A hand-opened gate on a gravity rack needs a shaft that a worker can turn by 55 degrees, against a spring of 1.2 N m shut and 1.8 N m open, with no more than 25 N. Along the axis from the middle of its bearing block, the block has a 10.2 mm bore from -17.5 to 17.5 mm. Two collars with 10.1 mm bores sit at 23 to 33 and -55.5 to -45.5 mm, each held by a 3 mm cross pin at its middle; both pins lie level when the gate is shut. The part the worker pushes then hangs 15 degrees off plumb, on the side towards which it opens, outside the first collar. Bins roll by 25 mm above the axis. 300 a year.

Shaft and handle can be one piece: a 10 mm bright rod with a single right-angle bend. That saves a joint which would carry all the hand force.

The handle's end is 92 mm from the axis, so the open spring's 1.8 N m takes 20 N there. Fully open, the handle is 70 degrees off plumb and the top of its tip is still 27 mm below the axis, clear of the bins.

The shaft runs straight from -58 to 40 mm, past both collars. The bend then has a 20 mm radius at its centreline, twice the rod's diameter, which bends cold.

Two 3 mm holes at 28 and -50.5 mm take the pins. They are drilled 15 degrees off square to the handle, so that it hangs as asked with the pins level. C45 bright rod runs in the block as drawn; the finished piece is zinc-plated.

The model, in FreeCAD:

```python
"""Gate rod."""

import FreeCAD as App
import Part
from FreeCAD import Vector

HANDLE_LEAN = 15
GATE_BLOCK = (35, 45)
ROD_D = 10
ROD_ENDS = (-58, 40)
ROD_BEND = 20
HANDLE_L = 72
FLAG_T = 5
COLLAR_L = 10
CROSS_PIN_D = 3
SPRING_L = 28
GATE_PLAY = 0.5  # on each side of the block
COLLAR_AT = (GATE_BLOCK[0] / 2 + GATE_PLAY + FLAG_T, -GATE_BLOCK[0] / 2 - SPRING_L - COLLAR_L)  # where the collars begin along the rod: one beyond the flag, the plate that stops the bins, and one beyond the spring
X = Vector(1, 0, 0)
Y = Vector(0, 1, 0)
Z = Vector(0, 0, 1)


def make_gate_rod():
    shank = Part.makeCylinder(ROD_D / 2, ROD_ENDS[1] - ROD_ENDS[0], Vector(0, 0, ROD_ENDS[0]))
    section = Part.Face(Part.Wire(Part.makeCircle(ROD_D / 2, Vector(0, 0, ROD_ENDS[1]), Z)))
    bend = section.revolve(Vector(0, -ROD_BEND, ROD_ENDS[1]), X, 90)
    handle = Part.makeCylinder(ROD_D / 2, HANDLE_L, Vector(0, -ROD_BEND, ROD_ENDS[1] + ROD_BEND), -Y)
    rod = shank.multiFuse([bend, handle]).removeSplitter()
    return rod.cut(cross_pins(-HANDLE_LEAN))


def cross_pins(turn=0):
    along = App.Rotation(Z, turn).multVec(X)
    return [Part.makeCylinder(CROSS_PIN_D / 2, 2 * ROD_D, Vector(0, 0, z + COLLAR_L / 2) - along * ROD_D, along) for z in COLLAR_AT]


result = make_gate_rod()
Part.show(result)
```
